The rover's radio receiver is a module that pupils press onto a circuit deck. It needs its top housing. Origin at the module's centre, heights from its sockets' underside. The board, 66 x 94, lies from 4.5 to 5.3; a plate 68.4 x 96.4 closes it below, from 2.6. Ten studs, shank 2.4, flange 7.2 seated at 6.3, are riveted through at (±28, ±42), (±28, ±14) and (0, ±42). Other parts snap onto them and need 8 mm round each. Tall components lie within x ±15.5, y ±29, up to 20.2. A code knob, 4.4 x 3.2, comes out at (6.5, -20.5) and slides ±2 along x. A hairpin of 0.7 wire, 3.1 wide along x, holds the aerial at (-13, 27); children will twist and pull it. Lock heads stand 1.2 high underneath. 50,000 a year.

A low flange for the studs and a box for the components make one ABS moulding with 1.5 mm walls.

The flange is 72 × 100 mm and reaches from 1.4, clear of the lock heads, to 6.8. Its inner face lies on the board at 5.3. Round each stud it is sunk to 6.3, so 1 mm is clamped between stud and board.

The box is 35.4 × 62.4 and reaches up to 22. It leaves 10.3 mm to the studs at its sides and 10.8 to those at its ends. Its root is rounded, inside and out.

The knob's opening is 9.2 × 4.0, its size and travel plus 0.8 mm along x, and plus 0.8 across. The aerial passes through a slot of 3.3 × 1.0. That lets the whole hairpin in, but only one leg then stands in the slot, which can't stop it turning. A slot of the same size in the board holds both legs and takes the twist. The free leg ends at 20.2, under the cover, and springs out there, so it catches under the slot's edge when pulled.

The part in FreeCAD (millimetres):

```python
"""Receiver cover."""

import math

import FreeCAD as App
import Part
from FreeCAD import Vector

GRID = 28
TOP = 6.3
PLATE = 4.8
FLANGE_D = 7.2
RIVET_HOLE = 2.5
BLOCK_FOOT = 1.4
MODULE_L, MODULE_W, MODULE_R, MODULE_FOOT, MODULE_TOP, MODULE_WALL = 72, 100, 7, BLOCK_FOOT, 6.8, 1.5
BOX_L = 35.4
BOX_W = 62.4
BOX_TOP = 22
MODULE_PEGS = [(i * GRID, j * GRID) for i in (-1, 0, 1) for j in (1.5, 0.5, -0.5, -1.5)]
MODULE_STUDS = [(x, y) for x, y in MODULE_PEGS if x or abs(y) > GRID]
CHANNEL = (6.5, -20.5)
CHANNEL_STEP = 2
KNOB_L = 4.4
KNOB_W = 3.2
AERIAL = (-14.2, 27)
AERIAL_D = 0.7
AERIAL_CURL = 1.2
AERIAL_SLOT = (2 * AERIAL_CURL + AERIAL_D + 0.2, 1, AERIAL[0] + AERIAL_CURL, AERIAL[1])
UP = Vector(0, 0, 1)


def arc(x, y, z, radius, start, end):
    circle = Part.Circle(Vector(x, y, z), UP, radius)
    return Part.Arc(circle, math.radians(start), math.radians(end)).toShape()


def rectangle(length, width, radius, z):
    """A centred rectangle with round corners, as a wire at height z."""
    x, y = length / 2, width / 2
    cx, cy = x - radius, y - radius
    return Part.Wire([
        Part.makeLine(Vector(x, -cy, z), Vector(x, cy, z)),
        arc(cx, cy, z, radius, 0, 90),
        Part.makeLine(Vector(cx, y, z), Vector(-cx, y, z)),
        arc(-cx, cy, z, radius, 90, 180),
        Part.makeLine(Vector(-x, cy, z), Vector(-x, -cy, z)),
        arc(-cx, -cy, z, radius, 180, 270),
        Part.makeLine(Vector(-cx, -y, z), Vector(cx, -y, z)),
        arc(cx, -cy, z, radius, 270, 360),
    ])


def slot(length, width, x, y, z):
    r = width / 2
    c = length / 2 - r
    return Part.Face(Part.Wire([
        Part.makeLine(Vector(x - c, y - r, z), Vector(x + c, y - r, z)),
        arc(x + c, y, z, r, -90, 90),
        Part.makeLine(Vector(x + c, y + r, z), Vector(x - c, y + r, z)),
        arc(x - c, y, z, r, 90, 270),
    ]))


def pad(length, width, radius, start, end, draft):
    """A rounded block from height start to end, narrowing by the draft."""
    d = (end - start) * math.tan(math.radians(draft))
    return Part.makeLoft([
        rectangle(length, width, radius, start),
        rectangle(length - 2 * d, width - 2 * d, radius - d, end),
    ], True, True)


def rods(places, start, end, d):
    return [Part.makeCylinder(d / 2, end - start, Vector(x, y, start)) for x, y in places]


def edges_at(part, z):
    """The edges that lie flat at height z."""
    return [e for e in part.Edges if abs(e.CenterOfMass.z - z) < 0.001]


def module_body(inset):
    """The cover as a solid, or with an inset the room inside it."""
    flange, corner = MODULE_TOP - inset, MODULE_WALL / 2
    base = pad(MODULE_L - 2 * inset, MODULE_W - 2 * inset, MODULE_R - inset, MODULE_FOOT, flange, 1)
    base = base.makeFillet(corner if inset else 0.8, edges_at(base, flange))
    box = pad(BOX_L - 2 * inset, BOX_W - 2 * inset, 1.4 if inset else 2.4, flange, BOX_TOP - inset, 1)
    box = box.makeFillet(corner if inset else 1.2, edges_at(box, BOX_TOP - inset))
    part = base.fuse(box).removeSplitter()
    root = [e for e in edges_at(part, flange)
            if abs(e.CenterOfMass.x) < GRID and abs(e.CenterOfMass.y) < 1.5 * GRID]
    return part.makeFillet(corner + inset, root)  # root of the box


def make_driver_cover():
    part = module_body(0).cut(module_body(MODULE_WALL))
    part = part.cut(rods(MODULE_STUDS, TOP, MODULE_TOP, FLANGE_D + 0.4))
    return part.cut(rods(MODULE_STUDS, PLATE, TOP, RIVET_HOLE))


part = make_driver_cover()

channel_l, channel_w = KNOB_L + 2 * CHANNEL_STEP + 0.8, KNOB_W + 0.8
channel = Part.makeBox(channel_l, channel_w, 2,
                       Vector(CHANNEL[0] - channel_l / 2, CHANNEL[1] - channel_w / 2, BOX_TOP - 2))
part = part.cut(channel)
part = part.cut(slot(*AERIAL_SLOT, BOX_TOP - 2).extrude(Vector(0, 0, 2)))

result = part
Part.show(result)
```
